Four small idler gears in a robot's arm each turn on a fixed stud, which stands in an aluminium casting.

Heights from the casting's machined face:
- Reamed hole Ø12, 12.5 mm deep; no access from behind.
- The gear carries two ball bearings 6901 (12 × 24 × 6), at 11–17 and 19–25 mm. Only their inner rings may touch the stud.
- A standard 12 × 1 mm shaft circlip holds the gear on.
- Radial load up to 375 N, at 18 mm.
- The casting warms by up to 60 °C, and the stud must stay tight.
- Oil or grease all round.
- 800 a year.

With no access from behind, a press fit is the simplest hold. The shank is 12 mm long and 0.03 mm larger than its hole. Aluminium outgrows steel by about 0.008 mm on this diameter over 60 °C, so most of the grip remains.

A Ø15 collar fills the 11 mm from the casting to the first bearing. It stops the stud at the right depth, and its end touches the inner ring only. Above it a ground Ø12 journal carries both bearings. The circlip's groove, Ø11.5 and 1.1 mm wide, begins at 25 mm, right behind the second one, and the stud ends at 27.5 mm.

At the casting's face the load bends the shank with 375 × 18 / 170 mm³ = 40 MPa, which is light for 42CrMo4. On the hole's wall it adds at most 34 MPa to the pressure of the fit. It is a plain turned part, ground on shank and journal.

CAD program (build123d, mm):

```python
"""Idler stud."""

import math
from typing import NamedTuple
from build123d import *

EDGE = 0.5
SNUG = 0.006
WARM_FIT = 0.03  # interference of the shank in the aluminium casting, which keeps it tight when it is warm
THREAD = {3: 0.5, 4: 0.7, 5: 0.8, 6: 1, 8: 1.25, 10: 1.5, 12: 1.75, 16: 2}
CLEAR = {3: 3.4, 4: 4.5, 5: 5.5, 6: 6.6, 8: 9, 10: 11, 12: 13.5, 16: 17.5}
SINK = {3: 6.5, 4: 8, 5: 10, 6: 11, 8: 15, 10: 18, 12: 20, 16: 26}
UP = (Align.CENTER, Align.CENTER, Align.MIN)


def polar(r, angle, at=(0, 0)):
    return at[0] + r * math.cos(math.radians(angle)), at[1] + r * math.sin(math.radians(angle))


class Turned(NamedTuple):
    """A round piece: steps (diameter, up to z) outside and inside, both from z = start."""
    start: float
    outside: list
    inside: list = []
    edge: float = EDGE


class Bore(NamedTuple):
    """A round cut from top down to floor; cored: what is open before; seat: it fits, and has a lead-in."""
    d: float
    top: float
    floor: float
    cored: float = 0
    at: tuple = (0, 0)
    seat: bool = False


class Flat(NamedTuple):
    """A face milled over a rectangle, which is turned about the origin."""
    x0: float
    y0: float
    x1: float
    y1: float
    top: float
    floor: float
    turn: float = 0


class Slot(NamedTuple):
    """A keyway along x, from end to end."""
    x0: float
    x1: float
    width: float
    top: float
    floor: float


class Groove(NamedTuple):
    """A ring cut into a face, d across its middle; seat: what stands inside it is a pilot, with a lead-in."""
    d: float
    width: float
    top: float
    floor: float
    at: tuple = (0, 0)
    seat: bool = False


class Gear(NamedTuple):
    module: float
    teeth: int
    z0: float
    z1: float
    backlash: float = 0.15

    @property
    def tip(self):
        return self.module * (self.teeth + 2)

    def centres(self, mate):
        return self.module * (self.teeth + mate.teeth) / 2


TOP = Plane.XY
IDLER = Gear(1.5, 35, 11, 25, 0.08)
IDLER_SHANK = (12, 12)


def corners(spec):
    """The half section (r, z) of a turned piece, outside upward and inside downward, with its outer corners chamfered."""
    def side(steps):
        levels = [spec.start] + [z for _, z in steps]
        return [(d / 2, z) for (d, _), low, high in zip(steps, levels, levels[1:]) for z in (low, high)]
    ring = side(spec.outside) + side(spec.inside or [(0, spec.outside[-1][1])])[::-1]
    points = []
    for a, b, c in zip(ring[-1:] + ring, ring, ring[1:] + ring[:1]):
        before, after = Vector(a) - Vector(b), Vector(c) - Vector(b)
        size = min(spec.edge, before.length / 2.5, after.length / 2.5)
        if after.cross(before).Z > 0 and b[0] > 0:
            points += [(b[0] + way.X * size, b[1] + way.Y * size) for way in (before.normalized(), after.normalized())]
        else:
            points.append(b)
    return points


def spun(points, plane=Plane.XY, mode=Mode.ADD):
    """Revolves a half section (r, z) about the plane's normal."""
    with BuildSketch(Plane(plane.origin, plane.x_dir, -plane.y_dir)) as half:
        Polygon(*points, align=None)
    return revolve(half.sketch, Axis(plane.origin, plane.z_dir), mode=mode)


def barrel(d, z0, z1, at=((0, 0),), plane=Plane.XY, mode=Mode.ADD):
    with Locations(*[plane.location * Pos(x, y, min(z0, z1)) for x, y in at]):
        Cylinder(d / 2, abs(z1 - z0), align=UP, mode=mode)


def block(x0, x1, y0, y1, z0, z1, mode=Mode.ADD):
    with Locations(((x0 + x1) / 2, (y0 + y1) / 2, (z0 + z1) / 2)):
        Box(abs(x1 - x0), abs(y1 - y0), abs(z1 - z0), mode=mode)


def outline(points, radius=0):
    """A polygon as a sketch; a third number rounds that corner."""
    with BuildSketch() as sketch:
        Polygon(*[p[:2] for p in points], align=None)
        for p in points:
            if size := p[2] if len(p) > 2 else radius:
                fillet(sketch.vertices().sort_by_distance((*p[:2], 0))[0], size)
    face = sketch.sketch.face()
    return face if face.normal_at().Z > 0 else -face


def oblong(x0, x1, y0, y1, radius):
    return outline([(x0, y0), (x1, y0), (x1, y1), (x0, y1)], radius)


def hull(*circles, hollows=None):
    """The band round circles (x, y, r) that are listed anticlockwise; hollows: the degrees by which it curves inward after each."""
    ways, hollows = [], hollows or [0] * len(circles)
    for (x0, y0, r0), (x1, y1, r1) in zip(circles, circles[1:] + circles[:1]):
        ways.append(math.degrees(math.atan2(y1 - y0, x1 - x0) - math.acos((r0 - r1) / math.hypot(x1 - x0, y1 - y0))))
    edges = []
    for k, (x, y, r) in enumerate(circles):
        a, b, (nx, ny, nr) = ways[k - 1] - hollows[k - 1], ways[k] + hollows[k], circles[(k + 1) % len(circles)]
        start, end = polar(r, b, (x, y)), polar(nr, ways[k] - hollows[k], (nx, ny))
        middle = polar(math.dist(start, end) / 2 / math.cos(math.radians(hollows[k] / 2)), ways[k] + 90 + hollows[k] / 2, start)
        edges += [Edge.make_three_point_arc(*(polar(r, t, (x, y)) for t in (a, a + (b - a) % 360 / 2, b))),
                  Edge.make_three_point_arc(start, middle, end) if hollows[k] else Edge.make_line(start, end)]
    return Face(Wire(edges))


def raised(face, z0, z1, plane=Plane.XY, taper=0, mode=Mode.ADD):
    """Extrudes an outline from z0 to z1 over the plane; with taper it narrows on the way."""
    placed = plane.location * Pos(0, 0, z0) * face
    return extrude(placed if z1 > z0 else -placed, abs(z1 - z0), taper=taper, mode=mode)


def machined(sides):
    """Cuts the faces, seats and holes that are listed for each side of a piece."""
    for plane, cuts in sides:
        for c in cuts:
            if isinstance(c, Bore):
                lead = [(c.d / 2, c.top - EDGE), (c.d / 2 + EDGE, c.top)] if c.seat else [(c.d / 2, c.top)]
                spun([(0, c.floor), (c.d / 2, c.floor), *lead, (0, c.top)], Plane(plane.location * Pos(*c.at)), Mode.SUBTRACT)
            elif isinstance(c, Flat):
                raised(Rot(0, 0, c.turn) * oblong(c.x0, c.x1, c.y0, c.y1, 10), c.floor, c.top, plane, mode=Mode.SUBTRACT)
            elif isinstance(c, Slot):
                raised(hull((c.x0 + c.width / 2, 0, c.width / 2), (c.x1 - c.width / 2, 0, c.width / 2)), c.floor, c.top + 1, plane, mode=Mode.SUBTRACT)
            elif isinstance(c, Groove):
                r0, r1 = (c.d - c.width) / 2, (c.d + c.width) / 2
                lead = [(r0 - EDGE, c.top), (r0, c.top - EDGE)] if c.seat else [(r0, c.top)]
                spun([(r0, c.floor), (r1, c.floor), (r1, c.top), *lead], Plane(plane.location * Pos(*c.at)), Mode.SUBTRACT)
            else:
                barrel(CLEAR[c.d] if c.kind == "clear" else c.d, c.top - c.depth, c.top + 1, c.at, plane, Mode.SUBTRACT)
                if c.sink:
                    barrel(SINK[c.d], c.top - c.sink, c.top + 1, c.at, plane, Mode.SUBTRACT)
                if c.mouth:
                    with Locations(*[plane.location * Pos(x, y, c.top - c.mouth) for x, y in c.at]):
                        Cone(opening_d(c) / 2, opening_d(c) / 2 + c.mouth, c.mouth, align=UP, mode=Mode.SUBTRACT)
                if c.kind == "tap" and not c.through:
                    barrel(pilot(c), c.top - drilled(c), c.top, c.at, plane, Mode.SUBTRACT)


def opening_d(holes):
    return SINK[holes.d] if holes.sink else holes.d


def pilot(holes):
    """The drill that goes before a tap or a reamer."""
    if holes.pitch:
        return holes.d - holes.pitch
    return {8: 6.8, 12: 10.2}.get(holes.d, holes.d - THREAD[holes.d]) if holes.kind == "tap" else holes.d - (0.2 if holes.d < 13 else 0.5)


def drilled(holes):
    return holes.depth + (2 * THREAD[holes.d] if holes.kind == "tap" else 1)


def toothed(gear):
    """Cuts the gaps of 20 degree involute teeth; a tooth's middle lies on +x."""
    m, pitch, angle = gear.module, gear.module * gear.teeth / 2, math.radians(20)
    base, root, tip = pitch * math.cos(angle), pitch - 1.25 * m, pitch + 1.1 * m

    def gap(r):
        a = math.acos(min(base / r, 1))
        return math.degrees((math.pi * m + 2 * gear.backlash) / (4 * pitch) - (math.tan(angle) - angle) + math.tan(a) - a)
    with BuildSketch(Plane.XY.offset(gear.z0)) as gaps:
        with BuildLine():
            left, right = ([polar(r, side * gap(r)) for r in (root, pitch, tip)] for side in (1, -1))
            ThreePointArc(*left)
            ThreePointArc(*right)
            Line(left[0], right[0])
            Line(left[2], right[2])
        make_face()
    one = extrude(gaps.sketch, gear.z1 - gear.z0, dir=(0, 0, 1), mode=Mode.PRIVATE)
    add([Rot(0, 0, (k + 0.5) * 360 / gear.teeth) * one for k in range(gear.teeth)], mode=Mode.SUBTRACT)


def keyway(width, reach, z0, z1):
    block(0, reach, -width / 2, width / 2, z0, z1, Mode.SUBTRACT)


def turned(spec, sides=(), gear=None, key=None):
    with BuildPart() as piece:
        spun(corners(spec))
        machined(sides)
        if gear:
            toothed(gear)
        if key:
            keyway(*key)
    return piece.part


EXTERNAL_CIRCLIP_T = 1  # ring thickness
EXTERNAL_CIRCLIP_GROOVE = 11.5  # groove diameter
CIRCLIP_GROOVE = (EXTERNAL_CIRCLIP_GROOVE, EXTERNAL_CIRCLIP_T + 0.1)  # DIN 471
IDLER_STUD = Turned(-IDLER_SHANK[1], [(IDLER_SHANK[0] + WARM_FIT, 0), (15, IDLER.z0), (12 + SNUG, IDLER.z1 + 2.5)], edge=0.3)

d, width = CIRCLIP_GROOVE

result = turned(IDLER_STUD, [(TOP, [Groove(d + 1, 1, IDLER.z1 + width, IDLER.z1)])])
```
